Sling point for a 58 kg sewer crawler; four on each, 60 a year.

It goes on the flat, upright side of an aluminium arm that sticks out from the frame. The arm is 30 mm high and 25 mm thick, with two M6 threads on its mid-height, 20 mm apart. The outer thread is 13 mm from the arm's end. Take the point midway between the threads as datum.

The sling's shackle has an 8 mm pin and must swing freely above the arm. Under a bad lift, half the weight hangs on one lug, and it may be snatched: 570 N upward. A tyre turns below; its tread passes 26 mm under the datum. Nothing may stand out from the lug's face to catch on pipe walls or cables. It is wet with sewage and gets dragged over concrete edges.

A flat plate does this job, and flush screws keep its face clear. I cut it by laser from 5 mm stainless 304, which stands sewage and scraping without a coating.

The thickness comes from the screws. A countersunk M6 head needs a cone 3.4 mm deep, and 5 mm leaves 1.6 mm of straight hole under it.

The plate is 40 mm wide and 53 mm high. It starts level with the arm's lower edge, 15 mm under the datum, so it stays about 11 mm clear of the tread. The eye is 10 mm, for the 8 mm pin, and sits 26 mm up, which puts its lower edge 6 mm above the arm. Above the arm the sides taper to a rounded top, with 7 mm of metal over the eye.

Beside the eye, 24 × 5 mm carries 570 N at about 5 MPa. The holes are countersunk in a jig after cutting.

The model, in CadQuery:

```python
"""Lifting lug, laid on its back: y is up on the crawler and z points away from the arm. The origin is the datum, on the face that meets the arm."""

import cadquery as cq

CLEAR = {3: 3.4, 4: 4.5, 5: 5.5, 6: 6.6, 8: 9, 10: 10.5}  # ISO 273 clearance holes
OUTRIGGER_H = 30
LUG_W = 40
LUG_H = 53
LUG_T = 5
LUG_EYE = 10
LUG_EYE_Z = 26
LUG_SCREW = 10


def make_lifting_lug():
    half, low = LUG_W / 2, -OUTRIGGER_H / 2
    return (
        cq.Workplane("XY")
        .polyline([(-half, low), (half, low), (half, 20), (11, low + LUG_H), (-11, low + LUG_H), (-half, 20)])
        .close()
        .extrude(LUG_T)
        .edges("|Z and (not <Y)")
        .fillet(8)
        .edges("|Z and <Y")
        .fillet(2)
        .faces(">Z")
        .workplane(origin=(0, 0, LUG_T))
        .pushPoints([(0, LUG_EYE_Z)])
        .hole(LUG_EYE)
        .pushPoints([(s * LUG_SCREW, 0) for s in (-1, 1)])
        .cskHole(CLEAR[6], 2.24 * 6, 90)
    )


result = make_lifting_lug()
```
